One of two swinging legs at the free end of a folding games table. Origin: its pivot, an M8 bolt through the table's side. Sizes are for the playing position, with x toward the table's end and y up.

- The floor is at y = -706; the table's end is at x = 272.
- The playing field's underside is at y = 23. The leg must turn beneath it by about 96 degrees, stop there by itself in the playing position, and then be clamped by an M8 stud at (50, 0).
- A cross panel ties it to its partner. The panel's end is centred at (118, -389) and takes two 4.2 mm screws, 58 mm apart, on a line 14 degrees off vertical, its lower end toward the table's end.
- Load: 350 N up from the floor.
- 40,000 a year, dry rooms.

A flat leg can be routed and drilled in one set-up, and 15 mm MDF has the depth for a steel T-nut to take the stud. The leg is 85 mm wide and leans 14 degrees, in line with the cross panel. Its foot, cut level, lands between x = 153 and 241, close to the table's end, where people lean.

The top does two jobs. In front, a 22.2 mm radius about the pivot turns 0.8 mm clear of the field. Behind, a sharp corner at (59, 23) meets the field exactly in the playing position, so the lock hole is lined up without searching.

With 350 N on the foot's outer edge the moment is 84 N·m, about 6 MPa across the section with the pivot and lock holes. The 10 mm hole for the T-nut keeps 9.5 mm of board to the nearest edge, so I use a nut with a ribbed barrel and no prongs.

The model, in OpenSCAD:

```openscad
// Straight leg.

$fn = 96;

FIELD_DOWN = 83;
FIELD_T = 6;
FIELD_UNDER = FIELD_DOWN + FIELD_T;
PIVOT_DOWN = 112;
PIVOT_HEIGHT = 706;
LEG_T = 15;
LEG_NOSE = 22.2;
LEG_BACK = 65;
RAKE = 14;
LEG_TOP = PIVOT_DOWN - FIELD_UNDER;
LOCK_R = 50;
PLAY_LOCK = [LOCK_R, 0];
CROSS_SCREWS = 58;
STRAIGHT_CROSS_DROP = 389;
M8_CLEAR = 8.5;
M8_TEE = 10;
PANEL_CLEAR = 4.5;
BOTH = [-1, 1];
eps = 0.01;

// The point, so far below the pivot, of a raked line that passes the pivot at this offset.
function leg_edge(offset, drop) = [offset + drop * tan(RAKE), -drop];

LEG_FRONT = -LEG_NOSE / cos(RAKE);
LEG_MID = (LEG_FRONT + LEG_BACK) / 2;
TOP_BACK = leg_edge(LEG_BACK, -LEG_TOP);
TOP_FRONT = leg_edge(LEG_FRONT, (LEG_TOP - LEG_NOSE) / 2 - LEG_NOSE);

function cross_screws(drop) =
    [for (s = BOTH) leg_edge(LEG_MID, drop + s * CROSS_SCREWS / 2 * cos(RAKE))];

function unit(v) = v / norm(v);

// The centre of a fillet of radius r in the corner p between the edges to a and b.
function fillet_centre(p, a, b, r) =
    let (u = unit(a - p), v = unit(b - p))
    p + r * (u + v) / abs(cross(u, v));

module holes(points, d) {
    for (p = points)
        translate([p[0], p[1], -eps])
            cylinder(d = d, h = LEG_T + 2 * eps);
}

// A leg board; its nose, at the first point of the outline, is round about the pivot
// so that it turns under the field.
module leg(outline, locks, screws) {
    difference() {
        linear_extrude(LEG_T)
            hull() {
                translate(fillet_centre(outline[0], outline[1], outline[3], LEG_NOSE))
                    circle(r = LEG_NOSE);
                polygon([outline[1], outline[2], outline[3]]);
            }
        holes([[0, 0]], M8_CLEAR);
        holes(locks, M8_TEE);
        holes(screws, PANEL_CLEAR);
    }
}

outline = [TOP_FRONT, leg_edge(LEG_FRONT, PIVOT_HEIGHT), leg_edge(LEG_BACK, PIVOT_HEIGHT), TOP_BACK];

leg(outline, [PLAY_LOCK], cross_screws(STRAIGHT_CROSS_DROP));
```
